Needed: 40,000 a year of a small clamp that fixes a magnetic switch in a plastic holder. Datum: the inner face of the holder's outer wall, with x positive outward.

The clamp sits in a pocket 3.45 wide, open at the front, and an M2 × 5 screw through the 1.4 wall draws it outward. The switch lies beside it, its near side 1.7 from the screw's axis, against the same wall. Switches are 2.4 to 3.2 thick, and each must be gripped between clamp and wall. The switch starts 0.8 in front of the screw's axis and runs rearward. On the switch's side, the pocket lets the clamp reach up to 3.1 from the screw's axis; there, in front of the switch, its roof is 2.25 inside the wall.

A fixed barrel lies 4.5 inside the wall. Half the holders are mirror images, and one clamp must serve both.

I need a nut with a toe that reaches under the switch. That is an L-shaped section of constant outline, so I saw it from a 6063 extrusion, tap it through and anodise it.

The body is 3.3 wide, which slides in the 3.45 pocket but cannot turn in it. From outer face to back it is 3.15 high, and the toe's gripping face lies 2.25 below the outer face. In a body 3.3 high that face would lie 2.4 below: with the thinnest switch the block would reach the wall just as the toe touched, so the wall would take the screw's pull and a 2.4 switch would not be gripped. The height of 3.15 leaves 0.15 to draw up. A still lower body would gain nothing, as the toe would meet the pocket's roof first. With a 3.2 switch the block stays 0.95 off the wall. Its back is then 4.1 from the wall and still clears the barrel by 0.4.

The toe stands out 1.4 and so laps the switch by 1.35. It is 0.9 thick at the root and thins to 0.5 at the tip, since bending is greatest at the root.

A length of 5.4, centred on the screw, puts 3.5 mm of toe under the switch. As both ends are alike, turning the block end for end suits it to the mirrored holder.

The model, in FreeCAD:

```python
"""Outer block."""

import FreeCAD as App
import Part
from FreeCAD import Vector

BODY_R = 17
M2 = 2
OUTER_BLOCK_W, OUTER_BLOCK_H, OUTER_BLOCK_L = 3.3, 3.15, 5.4  # the height leaves 0.15 to draw up on a 2.4 switch
TOE_W = 1.4
TOE_H = 0.9
TOE_TIP = 0.5


def outer_block_outline(z):
    """An L: the screw draws the toe up against the switch; x = 0 is the face that seats in an empty holder."""
    side = OUTER_BLOCK_W / 2
    points = [
        Vector(0, -side, z),
        Vector(0, side, z),
        Vector(TOE_H - OUTER_BLOCK_H, side, z),
        Vector(TOE_H - OUTER_BLOCK_H, side + TOE_W, z),
        Vector(TOE_H - TOE_TIP - OUTER_BLOCK_H, side + TOE_W, z),
        Vector(-OUTER_BLOCK_H, side, z),
        Vector(-OUTER_BLOCK_H, -side, z),
    ]
    return Part.Face(Part.makePolygon(points + points[:1]))


block = outer_block_outline(-OUTER_BLOCK_L / 2).extrude(Vector(0, 0, OUTER_BLOCK_L))
block = block.cut(Part.makeCylinder(M2 / 2, BODY_R, Vector(0, 0, 0), Vector(-1, 0, 0)))

result = block
Part.show(result)
```
